Close the controller's tray, please. Origin on the tray's underside, x right, y rearward. The tray spans x -94 to 50 and y ±95, with its own front and rear walls up to 43.6 mm, their top corners rounded 4 mm; left and right are open. Four posts with M3 threads end at 43.6 mm, at x ±43, y -29 and 85.

On the right, a power plug needs 11 mm at y 2, height 20, and a USB plug 12 x 8 mm at y 42, height 19.5. On the left, leads leave over the 2 mm floor at y -42 and 58 in bundles up to 9 mm wide and 5 mm high, and two hoses round y -77 within 15 mm of width and below height 15.

You also carry the stop button: a 16 mm thread, a nut 20 mm across, 28 mm deep with its tabs. The circuit board fills the tray behind y -34. The feet are at x -88 and 44, y -86 and 74. Motor drivers inside give off heat, and clippings must not fall in. 300 a year.

The tray lacks a top and two sides, so the cover is one sheet with two skirts bent down. It is 1.5 mm 5052 aluminium, laser-cut with every opening in the flat blank and then bent twice with a 1.5 mm inside radius.

The skirts stand 0.3 mm off the tray on each side, so the cover drops on without force. Its top rests on the posts and the tray's walls, whose rounded corners clear the bends.

The stop button goes at x -22, y -56. That is midway between the left and right feet and 30 mm behind the front ones, so a slap does not tip the box, and its body hangs clear in front of the board.

Vents are in the skirts only, because clippings fall from above: twelve slots on the left and eight on the right, each 2.5 x 14 mm. The lead and hose openings are notches open at the bottom edge, so the cover lifts off with everything connected there.

The model, in build123d:

```python
"""Controller cover. Closes the top and the sides, with vents in its skirts only, so that nothing drops in. The stop button stands on it, well inside the feet."""

from build123d import *

CUT = Mode.SUBTRACT
M3_CLEAR = 3.4
WALL = 2
PCB_T = 1.6
BASE_X = (-94, 50)
BASE_L = 190
BASE_TIES = [(-86, -42), (-86, 58)]
BOARD_Y = 28
BOARD_HOLES = (86, 114)
STANDOFF = 10
COVER_POST, COVER_T, COVER_BEND, COVER_GAP, COVER_R = 30, 1.5, 1.5, 0.3, 2
BASE_H = WALL + STANDOFF + PCB_T + COVER_POST
JACK, JACK_HOLE, USB, USB_HOLE = (-26, 8), 11.5, (14, 7.5), (13, 9)  # along the board's right edge, and over its underside
LEAD_NOTCH, HOSE_NOTCH, VENT, VENT_Z, VENT_PITCH, VENTS = (13, 9), (16, 16), (2.5, 14), 28, 8, ((BOARD_Y, 12), (-48, 8))  # left and right: middle, count
STOP_AT = (sum(BASE_X) / 2, -56)
STOP_HOLE = 16.2
VALVE_AT = (-58, -68)
VALVE_PORTS = (-13, -5)


def both(size):
    return -size / 2, size / 2


def grid(x, y, about=(0, 0)):
    """Four places, or two if one pitch is 0."""
    return [(about[0] + u, about[1] + v) for u in sorted(set(both(x))) for v in sorted(set(both(y)))]


COVER_X = (BASE_X[0] - COVER_GAP, BASE_X[1] + COVER_GAP)  # between the skirts
COVER_SCREWS = grid(*BOARD_HOLES, (0, BOARD_Y))
COVER_NOTCHES = [(VALVE_AT[1] + sum(VALVE_PORTS) / 2, *HOSE_NOTCH), *[(y, *LEAD_NOTCH) for _, y in BASE_TIES]]  # in the left skirt: y, width, height
COVER_VENTS = [[(middle + VENT_PITCH * (k - (count - 1) / 2), VENT_Z) for k in range(count)] for middle, count in VENTS]
COVER_JACK, COVER_USB = [(BOARD_Y + y, WALL + STANDOFF + z) for y, z in (JACK, USB)]

wide = COVER_X[1] - COVER_X[0]
with BuildPart() as cover:
    with BuildSketch(Plane.XZ) as section:
        with Locations((sum(COVER_X) / 2, 0)):
            Rectangle(wide + 2 * COVER_T, BASE_H + COVER_T, align=(Align.CENTER, Align.MIN))
            Rectangle(wide, BASE_H, align=(Align.CENTER, Align.MIN), mode=CUT)
        fillet(section.vertices().group_by(Axis.Y)[1], COVER_BEND)
        fillet(section.vertices().group_by(Axis.Y)[-1], COVER_BEND + COVER_T)
    extrude(amount=BASE_L / 2, both=True)
    fillet(cover.edges().filter_by(Axis.X).group_by(Axis.Z)[0], COVER_R)
    for places, d in ((COVER_SCREWS, M3_CLEAR), ([STOP_AT], STOP_HOLE)):
        with Locations(*places):
            Hole(d / 2)
    with BuildSketch(Plane.YZ.offset(COVER_X[0])):
        with Locations(*COVER_VENTS[0]):
            SlotOverall(VENT[1], VENT[0], rotation=90)
        for y, across, high in COVER_NOTCHES:
            with Locations((y, 0)):
                RectangleRounded(across, 2 * high, COVER_R)
    extrude(amount=-COVER_T, mode=CUT)
    with BuildSketch(Plane.YZ.offset(COVER_X[1])):
        with Locations(*COVER_VENTS[1]):
            SlotOverall(VENT[1], VENT[0], rotation=90)
        with Locations(COVER_JACK):
            Circle(JACK_HOLE / 2)  # barrel plug 5.5 x 2.1
        with Locations(COVER_USB):
            RectangleRounded(*USB_HOLE, COVER_R)  # USB mini-B plug
    extrude(amount=COVER_T, mode=CUT)

result = cover.part
```
